This cover shuts the poles and mechanism of a three-pole 250 A breaker; 60,000 a year. In mm: x from centre, y from mid-length toward line end, z from mounting plate.

Base: 107 x 165, joint z 55; screws 2.9 x 32 at (±17.5, ±71), (±50, ±54.7). Two of its walls rise to z 65, one either side: x 47.5–50 from y 36 to 49.5, x 45.7–50 from there to y 62. Its 10 mm partitions at x ±17.5 have grooves 2.6 wide, 3 deep. Poles need 14 creepage. Contact arms, 6 wide at x 0, ±35, stop at z 52.2, y 37–40. M8 bolts with 16 washers enter at y ±72. M4 panel screws with 8 heads enter at (±17.5, ±63). Handle: 41 x 54 clear at the centre. Dials, lamps: x ±43, y −46 to −30 clear. Trip unit under this cover: board x ±43.5, y −57 to −30, top z 77; tray, top z 57, x ±43.9 from y −57 to −49, ±51.2 on to y −10, ±26 on to y 12.5. Trip bar, diameter 4.5, y −31, z 60.5: bearings open frontward at x ±48. Trip button: stem 2.1 x 4.7 at (−44.1, −15). Accessories: 19 x 42 x 21 each side of the handle, notched 7 x 7 below z 70 for a screw boss at (±45.5, 31.5). Front cover: z 80, screws (±47, 42), (±30.2, −23.7).

The underside of this cover faces the arcs, so it is compression moulded from BMC, which doesn't melt there. Deep walls have 0.5° of draft.

Tongues 2 mm wide and 2.7 mm deep enter the base's grooves. They lengthen the path between poles from 10 to 10 + 2 x 2.7 = 15.4 mm, above the 14 mm asked.

Three lugs hang 2.8 mm below the joint to stop the opening arms at z 52.2. They are 8 mm wide, so a 6 mm arm lands fully on them even if it sits slightly to one side.

The notches over the terminals are 16.6 mm wide, because the 16 mm washers go in from the front after the cover is on. Blocks over the ends of the trip bar stop 0.2 mm short of it: closing the cover keeps the bar in its open bearings, and it still turns. The accessory pockets keep a 3.5 mm floor beside their windows and knock-outs.

CAD program (CadQuery, mm):

```python
"""Middle cover."""

import math

import cadquery as cq

WIDTH, LENGTH, PITCH, DRAFT = 107, 165, 35, 0.5
SHUT_OFF = 3
SEAM = 55
SHOULDER = 80
SIDE, END, POLES, SIDES = WIDTH / 2, LENGTH / 2, (-PITCH, 0, PITCH), (-1, 1)
RECESS_W, RECESS_Y, RECESS_Z, NOTCH_W, NOTCH_Y = 23.4, 62.2, 73, 16.6, 60.3  # terminal recesses, and the notches over them
MOUNT_Y = 63
MOUNT_BORE = 8.4
OVAL_SCREW, EDGE_SCREW = (PITCH / 2, 71, 72), (50, 54.7, 73.5)  # x, y and seat of the middle cover's screws
FRONT_SCREWS, FRONT_SEAT = [(s * x, y) for x, y in ((47, 42), (30.2, -23.7)) for s in SIDES], 83.5
BAND_Y = 22
BLANK_W = 18
BLANK_Z = 62
BLANK_X = 50.2
BUTTON_AT = (-42.6, -15)
BUTTON_STROKE = 3.5
ROOF = 77.4
ROOM_W = 25
PILOT = 2.4
SCREW_HOLE = 3.3
THROAT_X = 10.7
THROAT_Y = 49.5
TOWER_Z = 65
POCKET_Z = 58.5
CROSSBAR = (-5, 30)
ARM_PIN = (-7, 16.5)
TRIP_BAR = (-31, 60.5)
OPEN_SWING = 26.5
WIPE = 2.5
SKIRT_X = 12
RETURN_SPRING = (0.35, 4, 7, 12, 9)
ARM_HUMP = (33.5, 37)
BUTTON_SEAT = (BUTTON_AT[0] + 3.2, BUTTON_AT[1], SHOULDER + BUTTON_STROKE - RETURN_SPRING[3])
TRAY_TOP = SEAM + 2
BAR_D = 4.5
PADDLE_X = (30, 35)
BOARD_X = 43.5
ACTUATOR = (23, -55.8, 68)
ROD_TIP = 0
TRAY_GATE_X = 10

# the button's spring seat lies one spring length under the raised button
BUTTON_SEAT = (*BUTTON_SEAT[:2], SHOULDER + BUTTON_STROKE - RETURN_SPRING[4])


def turned(point, centre, angle):
    a = math.radians(angle)
    dx, dy = point[0] - centre[0], point[1] - centre[1]
    return (
        centre[0] + dx * math.cos(a) - dy * math.sin(a),
        centre[1] + dx * math.sin(a) + dy * math.cos(a),
    )


def block(x0, x1, y0, y1, z0, z1, r=0, taper=DRAFT):
    """A block from z0 to z1; it narrows toward z1 by the taper."""
    face = cq.Sketch().rect(x1 - x0, y1 - y0)
    if r:
        face = face.vertices().fillet(r).reset()
    return (
        cq.Workplane("XY", origin=((x0 + x1) / 2, (y0 + y1) / 2, z0))
        .placeSketch(face)
        .extrude(z1 - z0, taper=taper)
    )


def post(x, y, d, z0, z1, taper=DRAFT):
    """A round post from z0 to z1; it narrows toward z1 by the taper."""
    if not taper:
        return cq.Workplane("XY", origin=(x, y, z0)).circle(d / 2).extrude(z1 - z0)
    height = abs(z1 - z0)
    tip = d / 2 - height * math.tan(math.radians(taper))
    return cq.Workplane(
        obj=cq.Solid.makeCone(d / 2, tip, height, cq.Vector(x, y, z0), cq.Vector(0, 0, z1 - z0))
    )


def across(corners, x0, x1):
    """A (y, z) profile, extruded along x."""
    return cq.Workplane("YZ", origin=(x0, 0, 0)).polyline(corners).close().extrude(x1 - x0)


def axle(centre, d, x0, x1):
    return cq.Workplane("YZ", origin=(x0, 0, 0)).moveTo(*centre).circle(d / 2).extrude(x1 - x0)


def at_poles(body):
    first, *others = [body.translate((x, 0, 0)) for x in POLES]
    for other in others:
        first = first.union(other)
    return first


ARM_STOP_Z = turned(turned(ARM_HUMP, ARM_PIN, -WIPE), CROSSBAR, OPEN_SWING)[1]
BAFFLE_Y = 57.5
BAFFLE_T = 2
BARRIER_Y = -60.4


def end_grooves(z):
    """Slot for a phase barrier and rebate for a terminal shroud, from z to the seam."""
    return (
        block(PITCH / 2 - 1.9, PITCH / 2 + 1.9, 79, 86, z, SEAM)
        .union(block(PITCH / 2 - 2.7, PITCH / 2 + 2.7, 77.7, 80.7, z, SEAM, 1.2))
        .union(block(50.8, 58, 78, 86, z, SEAM))
        .union(block(49.8, 58, 76.8, 80.4, z, SEAM, 1.5))
    )


def towers(more):
    """Walls that rise from the base into the middle cover, between the outer arc chambers and the edge screws"""
    wide, narrow, out, step = PITCH + ROOM_W / 2 - more, PITCH + THROAT_X - more, EDGE_SCREW[0] + more, THROAT_Y - more
    return (
        block(wide, out, 36 - more, RECESS_Y + more, SEAM, TOWER_Z + more)
        .union(block(narrow, out, step, RECESS_Y + more, SEAM, TOWER_Z + more))
        .mirror("YZ", union=True)
    )


def middle_rooms():
    """All that is sunk into the middle cover from behind"""
    return (
        at_poles(block(-RECESS_W / 2, RECESS_W / 2, RECESS_Y, 86, SEAM, RECESS_Z))
        .mirror("XZ", union=True)
        .union(at_poles(block(-THROAT_X, THROAT_X, -64, BARRIER_Y + 0.2, SEAM, 71)))
        .union(at_poles(block(-THROAT_X, THROAT_X, BAFFLE_Y + BAFFLE_T - 0.2, 64, SEAM, 71)))  # vent flap
        .union(at_poles(block(-8.5, 8.5, 40, 55.5, SEAM, 71)))
        .union(towers(0.2))
        .union(block(-44.2, 44.2, -57.5, -40, SEAM, ROOF))
        .union(block(TRAY_GATE_X - 3, TRAY_GATE_X + 3, -58.1, -57, SEAM, TRAY_TOP + 0.5))  # clears the vestige of the tray's gate
        .union(block(-50.2, 50.2, -49.5, -11.5, SEAM, ROOF))
        .union(block(-51.4, 51.4, -49.7, -9.8, SEAM, TRAY_TOP + 0.1, taper=0))  # laps the tray's rim
        .union(block(-26.2, 26.2, -20, 27.5, SEAM, ROOF))  # mechanism
        .union(block(-SKIRT_X - 0.7, SKIRT_X + 0.7, 20, 37, SEAM, ROOF))
    )


def release_windows():
    """An accessory release reaches the trip bar's paddle through each"""
    return block(
        PADDLE_X[0] - 1, PADDLE_X[1] + 1, -13, -6, SHOULDER, POCKET_Z, taper=SHUT_OFF
    ).mirror("YZ", union=True)


cover = (
    block(-SIDE, SIDE, -END, END, SEAM, SHOULDER)
    .faces(">Z")
    .edges("|X")
    .fillet(4)
    .cut(middle_rooms())
)

ribs = (
    block(46.5, 50.5, TRIP_BAR[0] - 2, TRIP_BAR[0] + 2, ROOF, TRIP_BAR[1] + 2.45)  # keeps the trip bar down
    .union(post(*FRONT_SCREWS[-1], 7, ROOF, 71.4))
    .union(block(PITCH / 2 - 1, PITCH / 2 + 1, 29.3, 55.7, SEAM, SEAM - 2.7, taper=0))  # lap joints
)
for x in (26.7, 48.1):
    ribs = ribs.union(block(x, x + 1.7, -9, 22.5, SEAM, SEAM - 2.7, taper=0))
ribs = (
    ribs.mirror("YZ", union=True)
    .union(block(-28, -13, -29.4, -27.1, ROOF, TRIP_BAR[1] + 0.8))  # backs the trip bar against the centre piston
    .cut(axle(TRIP_BAR, BAR_D + 0.3, -28, -13))
    .union(at_poles(block(-4, 4, 37.1, 39.9, SEAM, ARM_STOP_Z)))  # stop of the open arm
    .union(post(*BUTTON_SEAT[:2], 6.9, ROOF, BUTTON_SEAT[2] - 1.5))  # cup of the button's spring
    .union(block(ACTUATOR[0] - 2, 26.5, ROD_TIP - 3, ROD_TIP, ROOF, ACTUATOR[2] + 3.6))  # keeps the push rod in its guide
)
cover = cover.union(ribs)

ends = (
    end_grooves(SHOULDER)
    .union(block(PITCH / 2 - 4.5, PITCH / 2 + 4.5, 58.5, 75.5, SHOULDER, OVAL_SCREW[2], 4.4))
    .union(post(PITCH / 2, MOUNT_Y, MOUNT_BORE, SEAM, OVAL_SCREW[2], taper=-DRAFT))
    .union(block(45.7, 60, EDGE_SCREW[1] - 3.5, EDGE_SCREW[1] + 3.5, SHOULDER, EDGE_SCREW[2], 3.4))
    .union(block(52.2, 56, BAND_Y - 1.4, BAND_Y + 1.4, SHOULDER, 62.5))
)
for x, y, seat in (OVAL_SCREW, EDGE_SCREW):
    ends = ends.union(post(x, y, SCREW_HOLE + 0.2, seat, SEAM))
# ring round the terminal's mark
ring = cq.Workplane("XY", origin=(0, EDGE_SCREW[1], SHOULDER - 0.2)).circle(6.4 / 2).circle(5.2 / 2).extrude(1)
ends = (
    ends.mirror("YZ", union=True)
    .union(at_poles(block(-NOTCH_W / 2, NOTCH_W / 2, NOTCH_Y, 95, SHOULDER, 70, NOTCH_W / 2 - 0.3)))
    .union(at_poles(ring))
    .mirror("XZ", union=True)
)
cover = cover.cut(ends)

# under the front cover
front = (
    block(28.5, 48, -9.2, 34, SHOULDER, POCKET_Z, 1.5)  # accessory pocket, with a boss for its screw and a wire exit
    .cut(post(45.5, 31.5, 7, POCKET_Z, 70))
    .union(post(45.5, 31.5, PILOT, 70, 61, taper=0))
    .union(post(PITCH, -1, 6, POCKET_Z, SEAM + 1.2))  # knock-out for an auxiliary contact's feeler, over the crossbar
    .union(block(46, 56, -BLANK_W / 2, BLANK_W / 2, SHOULDER, BLANK_Z))
    .union(block(BLANK_X - 0.3, BLANK_X + 1.6, -10.7, 10.7, SHOULDER, BLANK_Z))
    .union(across([(-11.7, 70.8), (11.7, 70.8), (13.3, SHOULDER), (-13.3, SHOULDER)], 51.6, 56))
)
for x, y in FRONT_SCREWS[1::2]:
    front = front.union(post(x, y, PILOT, SHOULDER, FRONT_SEAT - 10.1, taper=0))
front = (
    front.mirror("YZ", union=True)
    .union(release_windows())
    .union(block(-20.5, 20.5, -27, 27.2, SHOULDER, ROOF, taper=0))  # for the handle
    .union(block(-BOARD_X, BOARD_X, -46, -29.5, SHOULDER, ROOF, taper=0))  # over the board
    .union(block(-2.8, -0.3, -2.55, 2.55, SHOULDER, ROOF, taper=0).translate((*BUTTON_AT, 0)))
    .union(post(*BUTTON_SEAT[:2], 4.5, SHOULDER, BUTTON_SEAT[2]))
)

result = cover.cut(front)
```
